This nose piece carries a model aircraft's motor and lets in its cooling air. Distances run back from its front face. The motor is 30 mm in diameter and 30 mm long, its shaft pointing forward. Its base has M3 holes at 8 and 9.5 mm from the axis, on a cross, and four 8 mm scallops at 13.5 mm radius. Three 2.4 mm leads leave it on the right and must not touch the spinning case. In front, a 40 mm spinner turns 1.5 mm from the face. The foam body begins at 39.5 mm with 27 mm radius, and a tapered spigot, 25.2 to 23.7 mm in radius, reaches 11 mm forward from there. The spigot is hollow, with a bore of 19.5 mm radius for motor and air, and on the right a groove 9 mm wide for the leads, its floor 20.7 mm from the axis. Below, the body has a round keel of 19.4 mm radius, centred 9.5 mm under the axis. Thrust is about 12 N, peak torque 0.25 N m. No finger may reach the motor. 6,000 a year.

A warm motor pulling on a thin wall suggests glass-filled nylon, and at this volume one injection moulding can be mount, fairing and air inlet together. The front wall is 3 mm, the skin 1.6 mm, swelling from 20 to 27 mm radius to meet spinner and body. The skin slips over the spigot for glue.

Screw heads sit 0.6 mm deep, which leaves 0.45 mm to the turning parts. Four vents pass through the front wall, each with a 1.5 mm collar that enters a scallop and so centres and clocks the motor.

The spinner covers the front, so the air comes in below. A scoop opens 16 mm back, about 5 mm proud, and runs out into the keel. Its three slots are 9.2 mm wide, too narrow for a finger.

A hooked wall stands 1.1 mm off the motor's case and holds the leads outside it. A slot in the front wall lets the mould form the hook's front end, so no slides are needed.

The part in build123d (millimetres):

```python
"""Cowl. z points forward from its front face, y down, x to the right."""

import math
from build123d import *

DRAFT = 2  # degrees, unless a call gives its own
PLASTIC_DRAFT, PIN_DRAFT = 1, 0.6
LEAD_IN = 0.3
COWL_L, COWL_R, COWL_WALL, FIREWALL_T = 39.5, (20, 24.2, 27), 1.6, 3
SPIGOT_L = 11
MOTOR_HOLES = [(8, 0), (-8, 0), (0, 9.5), (0, -9.5)]  # standard 16 x 19 motor cross, M3
FIREWALL_BORE, VENT_D, VENT_R, MOTOR_SCREW_SEAT = 7, 5.5, 13.5, (6.2, 0.6)
SCALLOP_D, COLLAR_H = 8, 1.5  # collars round the vents enter the motor's scallops, and centre and clock it
SCOOP_R, SCOOP_DROP, SCOOP_LIP, SCOOP_SLOTS = 19.2, 9.5, 16, (3, 9.2, 11)  # slots: count, width, pitch
GUARD_X = 16.1
GUARD_HALF = 5
GUARD_U = (11, 35)
SIDE = Plane.XZ  # sketches in X and Z
FOOT = (Align.CENTER, Align.CENTER, Align.MIN)
HEAD = (Align.CENTER, Align.CENTER, Align.MAX)


def room(plane, outline, depth, radius=0, draft=DRAFT):
    """A pocket with draft, from its outline at the mouth; a negative depth goes against the plane's normal."""
    way = math.copysign(1, depth)
    corners = [(x, way * y) for x, y in outline]
    clockwise = sum(a[0] * b[1] - a[1] * b[0] for a, b in zip(corners, corners[1:] + corners[:1])) < 0
    with BuildPart() as tool:
        with BuildSketch(Plane(plane.origin, plane.x_dir, plane.z_dir * way)) as mouth:
            Polygon(*(corners[::-1] if clockwise else corners), align=None)
            if radius:
                fillet(mouth.vertices(), radius)
        extrude(amount=abs(depth), taper=draft)
    return tool.part


def frame(x0, x1, y0, y1):
    return [(x0, y0), (x1, y0), (x1, y1), (x0, y1)]


def scoop_radius(behind):
    """The scoop's outside, so far behind the firewall."""
    return SCOOP_R + (behind - SCOOP_LIP) * math.tan(math.radians(PIN_DRAFT))


def cowl_body(wall, front):
    """The cowl's outside, or with a wall its inside, about the thrust line."""
    with BuildPart() as body:
        with BuildSketch(SIDE) as section:
            with BuildLine():
                ThreePointArc((COWL_R[0] - wall, 0), (COWL_R[1] - wall, -COWL_L / 2), (COWL_R[2] - wall, -COWL_L))
                Polyline((COWL_R[2] - wall, -COWL_L), (0, -COWL_L), (0, 0), (COWL_R[0] - wall, 0))
            make_face()
            if front:
                Rectangle(3 * COWL_R[2], 2 * front, mode=Mode.SUBTRACT)
            fillet(section.vertices().group_by(Axis.Y)[-1].sort_by(Axis.X)[-1], 0.8)
        revolve(axis=Axis.Z)
    return body.part


def scoop_body(wall, front):
    """The scoop's outside, or with a wall its inside, from so far behind the firewall to the cowl's rim."""
    with BuildPart() as scoop:
        with Locations(Pos(0, SCOOP_DROP, -COWL_L) * Rot(0, 0, -90)):
            Cone(scoop_radius(COWL_L) - wall, scoop_radius(front) - wall, COWL_L - front, align=FOOT)
    return scoop.part


def scoop_ducts():
    """Slots too narrow for a finger, open from the firewall to the lip and roofed behind it."""
    count, width, pitch = SCOOP_SLOTS
    with BuildPart() as ducts:
        with BuildSketch(Plane.XY.offset(-FIREWALL_T - 0.5)):
            with Locations((0, SCOOP_DROP)):
                with GridLocations(pitch, 0, count, 1):
                    Rectangle(width, SCOOP_R, align=(Align.CENTER, Align.MIN))
        extrude(amount=-COWL_L, taper=-PIN_DRAFT)
        add(scoop_body(COWL_WALL, 0), mode=Mode.INTERSECT)
    return ducts.part


def guard_slot():
    """The mould reaches through the firewall here to form the front of the leads' hook."""
    return room(Plane.XY, frame(GUARD_X - 0.3, GUARD_X + COWL_WALL + 0.3, -GUARD_HALF - 0.3, GUARD_HALF), -GUARD_U[0], draft=PLASTIC_DRAFT)


def lead_guard():
    """A wall beside the bell, on a rib under the leads; they are tucked in from above."""
    rib = (GUARD_HALF, GUARD_HALF + COWL_WALL)
    with BuildPart() as guard:
        add(room(Plane.XY.offset(1 - FIREWALL_T), frame(GUARD_X - 0.1, COWL_R[2], rib[0] - 0.1, rib[1] + 0.1), SPIGOT_L + FIREWALL_T - COWL_L - 0.5, draft=PIN_DRAFT))
        add(cowl_body(COWL_WALL / 2, 0), mode=Mode.INTERSECT)
        add(room(Plane.XY.offset(-GUARD_U[0]), frame(GUARD_X, GUARD_X + COWL_WALL, -GUARD_HALF, rib[1] - 0.1), GUARD_U[0] - GUARD_U[1], draft=PIN_DRAFT))
    return guard.part


with BuildPart() as cowl:
    add(cowl_body(0, 0))
    add(scoop_body(0, SCOOP_LIP))
    add(cowl_body(COWL_WALL, FIREWALL_T), mode=Mode.SUBTRACT)
    add(scoop_ducts(), mode=Mode.SUBTRACT)
    add(lead_guard())
    add(guard_slot(), mode=Mode.SUBTRACT)
    with Locations((0, 0, -FIREWALL_T)):
        with PolarLocations(VENT_R, 4, 45):
            Cone(SCALLOP_D / 2 - LEAD_IN, SCALLOP_D / 2 - 0.1, COLLAR_H, align=HEAD)
    with Locations(*MOTOR_HOLES):
        CounterBoreHole(1.7, MOTOR_SCREW_SEAT[0] / 2, MOTOR_SCREW_SEAT[1], FIREWALL_T)
    Hole(FIREWALL_BORE / 2, FIREWALL_T)
    with PolarLocations(VENT_R, 4, 45):
        Hole(VENT_D / 2, FIREWALL_T + COLLAR_H)

result = cowl.part
```
